Needed: the propeller for the anticlockwise rotors of an indoor quadcopter, turning anticlockwise as seen from above. It should lift 10 g at about 16,400 rpm for 0.55 mN m, and 18 g at 22,500 rpm for 1.0 mN m.

It goes straight onto a plain steel shaft, 1.0 mm across, whose end stands 5.0 mm above the motor's front face. A fixed rubber ring round the shaft rises to 1.0 mm above that face and mustn't be touched. The body comes within 26 mm of the rotor's axis in plan, and the guard within 31 mm. Pupils will stop the blades with fingers and furniture now and then, and will replace damaged ones. Fitting is by hand press with the motor backed up from behind. Two go on each craft, 40,000 a year.

With the body 26 mm from the axis, 49 mm across leaves 1.5 mm beyond the tips. Two blades, 7.8 mm wide at their broadest, are twisted from 33 degrees at the root to 17 at the tip, because the tip moves faster through the same inflow. The thrust is worked out from this shape and is still to be measured.

Nylon bends where a brittle plastic would chip, and it moulds well at 0.6 to 0.9 mm. At 22,500 rpm a blade of 0.11 g, centred 12 mm out, pulls with about 7 N on 2.4 mm² at its root, or 3 MPa.

The hub is 3.5 mm across. A round 0.95 mm bore would stretch it all round, so the bore is 1.1 mm with three flats at 0.95 mm that crush locally on the shaft. It is 3.7 mm deep and blind: the shaft stops on its floor, which leaves the hub 0.3 mm above the rubber ring.

CAD program (FreeCAD, mm):

```python
"""Anticlockwise propeller. The origin lies on the rotor's axis in the hub's lower face, 1.3 mm above the motor's front face, and z points up.
MOTOR_TOP and PROP_Z are the heights of the motor's front face and of the hub's lower face on the craft."""

import math
import FreeCAD as App
import Part
from FreeCAD import Vector

SHAFT = 1
SHAFT_OUT = 5
MOTOR_TOP = 23.4
PROP_Z, HUB, HUB_HIGH, DIMPLE, DIMPLE_DEEP = 24.7, 3.5, 5.1, 1, 0.25
HUB_BORE, HUB_FLATS = SHAFT + 0.1, SHAFT - 0.05  # three flats in the bore crush on the shaft and spare the hub
HUB_DEEP, HUB_MOUTH = MOTOR_TOP + SHAFT_OUT - PROP_Z, 0.5  # the shaft stops on the bore's floor
BLADE_Z, BLADE_CAMBER = 2.2, 0.3
BLADE_PLAN = [(1.2, 1.1), (4.5, 2.7), (8, 3.6), (13, 3.9), (18, 3.5), (22, 2.8), (24.5, 1.9)]  # radius, half chord
BLADE_TWIST = [(1, 33, 0.9), (7, 27, 0.7), (13, 22, 0.62), (19, 19, 0.6), (25, 17, 0.6)]  # radius, pitch angle, thickness
TIP_ROUND = 1.7
ORIGIN, UP = Vector(0, 0, 0), Vector(0, 0, 1)


def turned(points, corners=()):
    """A profile of (radius, z) points turned about z; corners: (point's index, fillet radius)."""
    points = [Vector(0, r, z) for r, z in points]
    radii = dict(corners)
    ends, arcs = [], {}
    for k, p in enumerate(points):
        if k not in radii:
            ends.append((p, p))
            continue
        radius = radii[k]
        a = (points[k - 1] - p).normalize()
        b = (points[(k + 1) % len(points)] - p).normalize()
        half = a.getAngle(b) / 2
        reach = radius / math.tan(half)
        middle = p + (a + b).normalize() * (radius / math.sin(half) - radius)
        ends.append((p + a * reach, p + b * reach))
        arcs[k] = Part.Arc(ends[k][0], middle, ends[k][1]).toShape()
    edges = []
    for k in range(len(ends)):
        edges.append(Part.makeLine(ends[k - 1][1], ends[k][0]))
        if k in arcs:
            edges.append(arcs[k])
    return Part.Face(Part.Wire(edges)).revolve(ORIGIN, UP, 360)


def spline(points):
    """A curve through three evenly spaced points."""
    curve = Part.BSplineCurve()
    curve.interpolate(Points=points, Parameters=[0.0, 1.0, 2.0])
    return curve.toShape()


def blade_slab(hand, over, under):
    """The twisted, cambered sheet that a blade is cut from, between two shares of its thickness."""
    sections = []
    for r, pitch, thick in BLADE_TWIST:
        slope = hand * math.tan(math.radians(pitch))
        line = lambda share: [Vector(r, y, BLADE_Z + slope * y - BLADE_CAMBER * ((y / 4) ** 2 - 0.3) + share * thick * math.hypot(1, slope)) for y in (-4.5, 0, 4.5)]
        top, low = line(over), line(under)
        sections.append(Part.Wire([spline(top), Part.makeLine(top[2], low[2]),
                                   spline(low[::-1]), Part.makeLine(low[0], top[0])]))
    return Part.makeLoft(sections, True, False, False, 8)


def blade_plan():
    """The blade's outline, with a rounded tip, as a face at z = -2."""
    curve = Part.BSplineCurve()
    curve.interpolate([Vector(r, c, -2) for r, c in BLADE_PLAN])
    (root, c), tip = BLADE_PLAN[0], BLADE_PLAN[-1][0]

    # find where the tip's round touches the blade's long edge
    low, high = curve.FirstParameter, curve.LastParameter
    for _ in range(50):
        u = (low + high) / 2
        touch, along = curve.getD1(u)
        centre = touch + Vector(along.y, -along.x, 0).normalize() * TIP_ROUND
        if centre.x < tip - TIP_ROUND:
            low = u
        else:
            high = u

    end = Vector(tip, centre.y, -2)
    middle = centre + ((touch - centre) + (end - centre)).normalize() * TIP_ROUND
    side = [curve.toShape(curve.FirstParameter, u), Part.Arc(touch, middle, end).toShape()]
    other = [e.mirror(ORIGIN, Vector(0, 1, 0)) for e in side[::-1]]
    tip_line = Part.makeLine(end, Vector(tip, -end.y, -2))
    root_line = Part.makeLine(Vector(root, -c, -2), Vector(root, c, -2))
    return Part.Face(Part.Wire(side + [tip_line] + other + [root_line]))


hand = 1

blade = blade_plan().extrude(Vector(0, 0, 9)).common(blade_slab(hand, 0.5, -0.5))
hub = turned([(0, 0), (HUB / 2, 0), (HUB / 2, HUB_HIGH - 1.5), (HUB / 2 - 0.15, HUB_HIGH - 0.6), (0.85, HUB_HIGH), (0, HUB_HIGH)], [(2, 2), (3, 0.8)])
prop = hub.multiFuse([blade, blade.rotated(ORIGIN, UP, 180)]).removeSplitter()

# the triangle's corners lie twice as far out as its flats
corners = [Vector(HUB_FLATS * math.cos(math.radians(a)), HUB_FLATS * math.sin(math.radians(a)), 0) for a in (0, 120, 240, 0)]
flats = Part.Face(Part.makePolygon(corners)).extrude(Vector(0, 0, HUB_DEEP))
bore = Part.makeCylinder(HUB_BORE / 2, HUB_DEEP).rotated(ORIGIN, UP, 180).common(flats)
prop = prop.cut(bore)
prop = prop.cut(Part.makeCone(HUB_BORE / 2 + 0.25, HUB_FLATS / 2 - 0.05, HUB_MOUTH))
dimple = Part.makeCone(DIMPLE / 2, DIMPLE / 2 - DIMPLE_DEEP * math.tan(math.radians(20)), DIMPLE_DEEP, Vector(0, 0, HUB_HIGH), Vector(0, 0, -1))
prop = prop.cut(dimple)

result = prop.removeSplitter()
Part.show(result)
```
